Vessels of 50 to 131 mm across and up to 40 N stand on this round top of a magnetic stirrer, centred by eye, while two magnets turn just below it. Measured from the housing's seat, which is 129 mm across, the magnets' tops are 5 mm up and sweep a radius of 28 mm; the deck round the seat lies 2.5 mm down and falls to a trough 14.6 mm down, 57 mm in front of the axis. Three 2.9 mm tapping screws come up through the seat, evenly spaced on a 100 mm circle with one straight to the right of the axis, and reach 7 mm above it, and a sponge ring of 124 × 110 × 4 mm lies in a shelf 0.5 mm deep; spilled water and ethanol must stay outside that ring, and the field must pass freely. 8,000 a year.

The field rules out metal, in which eddy currents would brake the magnets, and the load asks for stiffness, so I mould it in glass-filled nylon. The top is 3 mm thick and its underside lies 6.5 mm above the seat, 1.5 mm over the magnets. With E about 5 GPa, 40 N at the centre sags it 0.55 × 40 × 50² / (5000 × 27) = 0.41 mm, a little more on three bosses.

Six ribs stiffen it, starting at 33 mm radius, 5 mm outside the magnets. A circular bead presses the sponge from 4 to 2.6 mm, and the bosses stop it there. The top is 135 mm across, 131 of it flat, and a 2.5 mm skirt follows the deck with a 0.4 mm gap, so drips fall outside the seat. A ring, four arcs and a cross, 0.3 mm deep, help to centre the vessel. Nothing is undercut, so the tool simply opens.

The model, in FreeCAD:

```python
"""Plate. The origin is on the bench under the plate's middle, 70.5 mm below the housing's seat; z is up and the front lies toward -y."""

import math

import FreeCAD as App
import Part
from FreeCAD import Vector

WIDTH, FRONT, REAR = 150, -130, 71
DECK_Z = 68
WALL = 2.5
CORE_DRAFT = 0.5
PANEL_Y, PANEL_Z, PANEL_SLOPE = -128, 41.5, 30
RIDGE_Y, RIDGE_R = -76, 10
TROUGH_Y, TROUGH_Z, TROUGH_R = -58.5, 55, 7
KNEE_Y, KNEE_R = -15, 180
SEAT_Z = 70.5
BOSS_D = 6
PILOT_D = 2.3
RIB = 1.2
PLATE_D, PLATE_Z, PLATE_T = 135, 80, 3
PLATE_EDGE_R, SKIRT_GAP = 2, 0.4
RING_D, ARC_D, ARC_SPAN, CROSS = 127, 68, 30, 10
MARK_W, MARK_DEPTH = 0.6, 0.3
PLATE_RIB_R = 33  # the ribs start outside the magnets' sweep
GASKET_D, GASKET_BORE, GASKET_T = 124, 110, 4
GASKET_SINK, GASKET_SQUEEZE = 0.5, 1.4
PLATE_SCREWS_R, PLATE_SCREWS = 50, 3
CORE_LEAN = math.tan(math.radians(CORE_DRAFT))


def rounded(corners):
    """A flat face from its corners, each a point and a fillet radius."""
    bends = []
    for i, (point, radius) in enumerate(corners):
        if not radius:
            bends.append((point, None, point))
            continue
        back = (corners[i - 1][0] - point).normalize()
        ahead = (corners[(i + 1) % len(corners)][0] - point).normalize()
        half = back.getAngle(ahead) / 2
        reach = radius / math.tan(half)
        middle = (back + ahead).normalize() * (radius / math.sin(half) - radius)
        bends.append((point + back * reach, point + middle, point + ahead * reach))
    edges = []
    for i, (start, middle, end) in enumerate(bends):
        edges.append(Part.LineSegment(bends[i - 1][2], start).toShape())
        if middle is not None:
            edges.append(Part.Arc(start, middle, end).toShape())
    return Part.Face(Part.Wire(edges))


def polar(shape, count):
    """Copies of a shape, evenly spaced around the z axis."""
    return [shape.rotated(Vector(0, 0, 0), Vector(0, 0, 1), 360 * i / count) for i in range(count)]


def profile(inset):
    """The side view: panel, ridge, drain trough and deck."""
    panel = [(y, PANEL_Z + (y - PANEL_Y) * math.tan(math.radians(PANEL_SLOPE))) for y in (FRONT - 10, RIDGE_Y)]
    side = rounded([
        (Vector(0, FRONT - 10, 0), 0),
        (Vector(0, REAR + 10, 0), 0),
        (Vector(0, REAR + 10, DECK_Z), 0),
        (Vector(0, KNEE_Y, DECK_Z), KNEE_R),
        (Vector(0, TROUGH_Y, TROUGH_Z), TROUGH_R),
        (Vector(0, *panel[1]), RIDGE_R),
        (Vector(0, *panel[0]), 0),
    ])
    if inset:
        side = side.makeOffset2D(-inset, join=2)
    return side


def pin(d, length):
    """A boss or core pin that stands on its end of diameter d and has draft; a negative length narrows it."""
    return Part.makeCone(d / 2, d / 2 + length * CORE_LEAN, abs(length))


def rib(length, thickness, height):
    """A drafted rib that stands on its free edge, along x from the origin."""
    top = thickness / 2
    foot = top - height * CORE_LEAN
    web = Part.makePolygon([
        Vector(0, -foot, 0), Vector(0, foot, 0), Vector(0, top, height), Vector(0, -top, height), Vector(0, -foot, 0),
    ])
    return Part.Face(web).extrude(Vector(length, 0, 0))


radius, under, low = PLATE_D / 2, PLATE_Z - PLATE_T, TROUGH_Z - 1
seal_r, seal_z = (GASKET_D + GASKET_BORE) / 4, SEAT_Z - GASKET_SINK + GASKET_T - GASKET_SQUEEZE
rib_z = seal_z + GASKET_SQUEEZE + 0.5

flare = (PLATE_Z - low) * CORE_LEAN
section = rounded([
    (Vector(0, 0, under), 0),
    (Vector(seal_r - 1.1, 0, under), 0.8),
    (Vector(seal_r - 1, 0, seal_z), 0),
    (Vector(seal_r + 1, 0, seal_z), 0),
    (Vector(seal_r + 1.1, 0, under), 0.8),
    (Vector(radius - WALL, 0, under), 0.8),
    (Vector(radius - WALL + flare, 0, low), 0),
    (Vector(radius + flare, 0, low), 0),
    (Vector(radius, 0, PLATE_Z), PLATE_EDGE_R),
    (Vector(0, 0, PLATE_Z), 0),
])
plate = section.revolve(Vector(0, 0, 0), Vector(0, 0, 1), 360)

# the skirt follows the deck
deck = profile(-SKIRT_GAP).translated(Vector(-WIDTH, 0, 0)).extrude(Vector(2 * WIDTH, 0, 0))
plate = plate.cut(deck)

web = rib(seal_r - PLATE_RIB_R, RIB, under - rib_z).translated(Vector(PLATE_RIB_R, 0, rib_z))
plate = plate.multiFuse(polar(web, 6)).removeSplitter()

seat = Vector(PLATE_SCREWS_R, 0, SEAT_Z)
boss = pin(BOSS_D, under - SEAT_Z).translated(seat)
pilot = pin(PILOT_D, SEAT_Z - under - 1.2).translated(seat)
plate = plate.multiFuse(polar(boss, PLATE_SCREWS)).removeSplitter()
plate = plate.cut(polar(pilot, PLATE_SCREWS))

# centring marks
floor = PLATE_Z - MARK_DEPTH
ring = Part.makeCylinder(RING_D / 2 + MARK_W / 2, MARK_DEPTH, Vector(0, 0, floor)).cut(
    Part.makeCylinder(RING_D / 2 - MARK_W / 2, MARK_DEPTH, Vector(0, 0, floor)))

half = math.radians(ARC_SPAN / 2)
c, s = math.cos(half), math.sin(half)
mid_r, cap_r = ARC_D / 2, MARK_W / 2
inner, outer = mid_r - cap_r, mid_r + cap_r
cap_x, cap_y = mid_r * c - cap_r * s, mid_r * s + cap_r * c
slot = Part.Wire([
    Part.Arc(Vector(outer * c, -outer * s, floor), Vector(outer, 0, floor), Vector(outer * c, outer * s, floor)).toShape(),
    Part.Arc(Vector(outer * c, outer * s, floor), Vector(cap_x, cap_y, floor), Vector(inner * c, inner * s, floor)).toShape(),
    Part.Arc(Vector(inner * c, inner * s, floor), Vector(inner, 0, floor), Vector(inner * c, -inner * s, floor)).toShape(),
    Part.Arc(Vector(inner * c, -inner * s, floor), Vector(cap_x, -cap_y, floor), Vector(outer * c, -outer * s, floor)).toShape(),
])
arc = Part.Face(slot).extrude(Vector(0, 0, MARK_DEPTH)).rotated(Vector(0, 0, 0), Vector(0, 0, 1), 45)

cross = Part.makeBox(CROSS, MARK_W, MARK_DEPTH, Vector(-CROSS / 2, -MARK_W / 2, floor)).fuse(
    Part.makeBox(MARK_W, CROSS, MARK_DEPTH, Vector(-MARK_W / 2, -CROSS / 2, floor))).removeSplitter()

plate = plate.cut([ring, cross] + polar(arc, 4)).removeSplitter()

result = plate
Part.show(result)
```
